This is the closed rear end of a low works cart with rounded corners. It protects what is inside and carries the end's fittings. Heights are from the floor, sideways distances from the middle, seen from outside.

- It encloses a deck edge 1,988 wide with 94 mm corner radii. Its top is flush with the deck at 535.
- On each side it meets a 6 mm side band, flush outside at 1,000, whose end lies 135 in from the cart's end face and is 92 high, from 443 to 535. Below the band a removable side panel follows with a 2 mm seam, over a 6 mm liner that laps 30 behind this part and is welded to it.
- A removable panel, 996 wide and 311 high from height 130, sits in the middle with 2 mm seams.
- Lamps at ±760, height 380: 12 mm plug, M4 screws 30 to either side.
- Sensor at 0, height 480: 12 mm plug, M5 screws 120 to either side.
- Stop button at 720 right, height 310, and key switch at 720 right, height 235: M22 barrels.
- Knocks from loads and trucks.
- 120 a year.

I make the whole end from one plate of 6 mm S235, laser-cut flat and rolled at both corners to an outside radius of 100 mm. That follows the deck's 94 mm corner with the plate's thickness added, and puts no upright weld on the corner, where knocks land. Beyond each bend a straight leg of 35 mm meets the side band square for a butt weld.

The panel's opening is 1,000 wide and reaches up to 443. A band 92 mm high stays above it, ties both halves together and holds the sensor.

Plugs pass through 14 mm holes and the M22 barrels through 22.5 mm. The lamp and sensor screws are tapped straight into the plate: 6 mm is one and a half diameters for M4 and 1.2 for M5, enough for such light fittings, so they need no nuts behind.

The model, in OpenSCAD:

```openscad
// Rear skirt, seen from outside: x runs to the right from the middle, y up from the floor, and the outer face is z = 0. The lists of holes call sideways y and height z.

$fn = 96;

DECK_L = 3600;
DECK_W = 2000;
DECK_Z = 535;
// the deck's rim, which is rounded by hand with its weld, is left square
SKIRT_Z = 130;
SKIRT_T = 6;
CORNER_R = 100;
BAND_Z = 443;
WINDOW_X = 1665;
END_WINDOW_W = 1000;
BUTTON_CUT = 22.5;
LAMP_Y = 760;
LAMP_Z = 380;
LAMP_SCREW = 30;
SENSOR_Z = 480;
SENSOR_SCREW = 120;
STOP_AT = [720, 310];
SELECTOR_AT = [720, 235];
LEAD_CUT = 14;
SIDES = [-1, 1];  // left, right
SKIRT_LEG = DECK_L / 2 - WINDOW_X;
eps = 0.1;

// The cut holes [y, z, diameter] and tapped holes [y, z, thread].
cut = [
    for (s = SIDES) [s * LAMP_Y, LAMP_Z, LEAD_CUT],
    [0, SENSOR_Z, LEAD_CUT],
    [STOP_AT[0], STOP_AT[1], BUTTON_CUT],
    [SELECTOR_AT[0], SELECTOR_AT[1], BUTTON_CUT]
];
tapped = [
    for (y = [-LAMP_Y, LAMP_Y], s = SIDES) [y + s * LAMP_SCREW, LAMP_Z, 4],
    for (s = SIDES) [s * SENSOR_SCREW, SENSOR_Z, 5]
];

// The deck from above, with its rear edge on y = 0, drawn in by inset.
module deck(inset = 0) {
    offset(r = CORNER_R - inset, $fn = 360)
        translate([CORNER_R - DECK_W / 2, CORNER_R - DECK_L])
            square([DECK_W - 2 * CORNER_R, DECK_L - 2 * CORNER_R]);
}

// The rear wall and its two short legs.
module plan() {
    intersection() {
        difference() {
            deck();
            deck(SKIRT_T);
        }
        translate([-DECK_W / 2, -SKIRT_LEG])
            square([DECK_W, SKIRT_LEG]);
    }
}

difference() {
    translate([0, DECK_Z, 0])
        rotate([90, 0, 0])
            linear_extrude(DECK_Z - SKIRT_Z)
                plan();

    translate([-END_WINDOW_W / 2, 0, -SKIRT_T - eps])
        cube([END_WINDOW_W, BAND_Z, SKIRT_T + 2 * eps]);

    for (h = concat(cut, tapped))
        translate([h[0], h[1], -SKIRT_T - eps])
            cylinder(d = h[2], h = SKIRT_T + 2 * eps);
}
```
